A closed motor is cooled by air blown forward over its fins, and this part moves that air. It sits on the shaft's tail, 12 mm across with a flat 5 mm from the axis. Taking the tail's shoulder (14 mm across) as datum, a circlip's front face lies 16 mm behind it. The motor's end wall is 3 mm in front of the datum. A cowl leaves a clear radius of 53 mm as far as 25 mm behind it, and its inlet grille lies at 34 mm. The shaft turns at up to 1,800 rpm in either direction and is warm. Required: 20,000 a year.

Because the shaft may turn either way, the blades are straight and radial. Nine of them stand on a 2 mm disc of 48 mm radius, which leaves at least 5 mm to the cowl. The disc is on the motor side: air enters from the grille, leaves at the rim, and the cowl turns it forward.

The blades rise 20 mm above the disc at the rim and slope down towards the hub, which opens the inlet. They are 1.8 mm thick at the root with 0.75° of draft, close to the disc's thickness, so the moulding cools evenly.

Glass-filled polypropylene is injection moulded with the bore to size. The hub is 16 mm long and fills the space between shoulder and circlip. Its D-shaped bore is driven by the flat. The first 8 mm is a tapered lead, and the rest is 0.02 mm under the shaft for a push fit. That alone is too little to rule out rattle: a moulded bore of this size varies by about ±0.05 mm, and 40 K of warming opens it some 0.02 mm more than the steel, so a fan with a plain bore could sit 0.05 mm loose. The last 8 mm of the bore therefore has two crush ribs 0.15 mm high, 45° to either side of the point opposite the flat, which press the shaft against the flat. Even in the loosest bore the shaft squeezes them by about 0.1 mm.

The model, in CadQuery:

```python
"""Fan. Straight blades on a disc, which blow in both directions of turning."""

import math

import cadquery as cq

TAIL_D = 12
TAIL_FLAT = 5
FAN_R, FAN_H, FAN_HUB_L, FAN_WALL, FAN_FIT, FAN_LEAD, BLADES = 48, 22, 16, 2, 0.02, 8, 9
RIB_H, RIB_R = 0.15, 0.5


def turned(*profile):
    """A solid of revolution about z from (r, z) corners."""
    return cq.Workplane("XZ").polyline(profile).close().revolve(360, (0, 0, 0), (0, 1, 0))


def flatted(plane, radius, flat):
    """A circle with a flat on its +y side, drawn on the given workplane."""
    x = math.sqrt(radius**2 - flat**2)
    return plane.moveTo(-x, flat).threePointArc((0, -radius), (x, flat)).close()


hub = TAIL_D / 2 + FAN_WALL + 0.5
blades = (
    cq.Workplane("XY")
    .polarArray(FAN_R / 2 + 3, 0, 360, BLADES)
    .rect(FAN_R - 7, FAN_WALL - 0.2)
    .extrude(FAN_H, taper=0.75)
    .cut(turned((0, 4), (FAN_R / 2 + 4, FAN_H + 1), (0, FAN_H + 1)))
)
# the disc and its hub, rounded where they meet
disc = (
    turned((0, 0), (FAN_R, 0), (FAN_R - 0.1, FAN_WALL), (hub + 0.3, FAN_WALL), (hub, FAN_HUB_L), (0, FAN_HUB_L))
    .edges(cq.selectors.RadiusNthSelector(1))
    .fillet(1)
)

# a push fit on the shaft's tail behind a tapered lead: the flat drives it, shoulder and circlip hold it
bore_r = (TAIL_D - FAN_FIT) / 2
flare = FAN_LEAD * math.tan(math.radians(0.6))
bore = flatted(cq.Workplane("XY").workplane(offset=FAN_LEAD), bore_r, TAIL_FLAT).extrude(FAN_HUB_L - FAN_LEAD)
# two round-topped crush ribs, left standing in the bore, press the shaft against the flat
rib = (bore_r - RIB_H + RIB_R) * math.sqrt(0.5)
ribs = cq.Workplane("XY").pushPoints([(-rib, -rib), (rib, -rib)]).circle(RIB_R).extrude(FAN_HUB_L + 1)
bore = bore.cut(ribs)
mouth = flatted(cq.Workplane("XY"), bore_r + flare, TAIL_FLAT + flare)
lead = flatted(mouth.workplane(offset=FAN_LEAD), bore_r, TAIL_FLAT).loft()

result = blades.union(disc).cut(bore).cut(lead)
```
